In the roll joint of a small robot arm, four cables pass through the motor's hollow shaft: two of 4 mm and two of 3.5 mm. The shaft turns at up to 2,700 rpm and would wear them through. Design the guard that lies between.

Measure rearwards from the shoulder in the hub that holds its front end. The hub's socket is 13.1 mm in diameter and 9 mm deep, and is filled with adhesive. The shaft's bore of 14 mm reaches from 20 to 107 mm. A plain plastic bush with a bore of 13.15 mm lies from 108 to 114 mm and steadies the rear end. The guard may stand out up to 5 mm behind the bush.

It turns with the joint, ±160° at 320°/s. No edge may cut a cable. We build 100 arms a year.

The guard is a plain tube, so I buy drawn 6063-T6 tube and saw it to 116 mm. That carries it through the bush and 2 mm beyond, so the cables never touch the bush's edge.

The outside is 13 mm. It leaves 0.05 mm all round for the adhesive in the hub, 0.15 mm of play in the bush, and 0.5 mm to the fast shaft.

The wall is 1 mm, which gives a bore of 11 mm. With the two 4 mm cables side by side and the 3.5 mm ones above and below, the bundle fits a 9.7 mm circle. It can still shift as the joint turns.

Sawing leaves burrs just where the cables enter. Tumbling takes them off both ends, inside and out, without a turning operation.

The part in FreeCAD (millimetres):

```python
"""Cable sleeve."""

import FreeCAD as App
import Part
from FreeCAD import Vector


def tube(sizes):
    outside, bore, length = sizes
    axis = Vector(0, 0, 1)
    outer = Part.makeCylinder(outside / 2, length, Vector(0, 0, 0), axis)
    inner = Part.makeCylinder(bore / 2, length + 2, Vector(0, 0, -1), axis)
    return outer.cut(inner)


piece = tube((13, 11, 116))

result = piece
Part.show(result)
```
